- Joins two linear bearing units under the front end of a saw's carriage and carries the carriage bed.
- Datum: midway between the units, on their top faces; x right, y rearward.
- Bearing units: centres at x ±195, tops 90 across and 80 along y. Each has four M8 threads, 18 deep, at ±35 and ±25 from its centre.
- Bed: a steel bar 130 wide, lying along y over the middle, with its front end at y -45. It has two 11 mm holes at x ±30, y -31.
- A latch arm rests against the underside at x -16, y 28 to 40.
- At the end of the stroke the saw blades' teeth are at y 68.
- Load: each unit carries up to 235 N. All four units of the carriage must sit in one plane.
- Surroundings: dry, abrasive dust. Number a year: 30.

I take a flat bar of S235, 490 x 90 x 20, weld it under the bed and face it down to 15. It covers both bearing units with 5 to spare all round, and its rear edge stops 23 before the teeth.

Stiffness sets the thickness. With 470 N in the middle of a 390 span, 15 mm sags by about 0.11 mm; 10 mm would sag by nearly 0.4 and tilt the units on their rails. The stress at the bed's edge is 235 x 130 / 3,375 = 9 MPa.

Welding distorts the carriage, so the underside is faced and the holes are drilled afterwards. The units then bolt to one true plane and do not bind, and the latch arm has a flat face to rest on.

Eight holes of 9 mm take the M8 bolts and leave 0.5 all round, so each unit can settle on its rail before it is tightened. Two M10 threads lie under the holes of the bed.

CAD program (CadQuery, mm):

```python
"""Front cross plate."""

import cadquery as cq

RAIL_X = 195
BLOCK_HOLES = [(x, y) for x in (-35, 35) for y in (-25, 25)]
CROSS_PLATE_L, CROSS_PLATE_W, CROSS_PLATE_T = 490, 90, 15
BED_BOLTS = [(x, 14) for x in (-30, 30)]
CLEAR = {4: 4.5, 5: 5.5, 6: 6.6, 8: 9, 10: 11, 12: 13.5}


def make_rear_cross_plate():
    return (
        cq.Workplane("XY")
        .box(CROSS_PLATE_L, CROSS_PLATE_W, CROSS_PLATE_T, centered=(True, True, False))
        .faces(">Z")
        .workplane(origin=(0, 0, 0))
        .pushPoints([(rail + x, y) for rail in (-RAIL_X, RAIL_X) for x, y in BLOCK_HOLES])
        .hole(CLEAR[8])
    )


def make_front_cross_plate():
    return (
        make_rear_cross_plate()
        .faces(">Z")
        .workplane(origin=(0, 0, 0))
        .pushPoints([(x, y - CROSS_PLATE_W / 2) for x, y in BED_BOLTS])
        .hole(10)
    )


result = make_front_cross_plate()
```
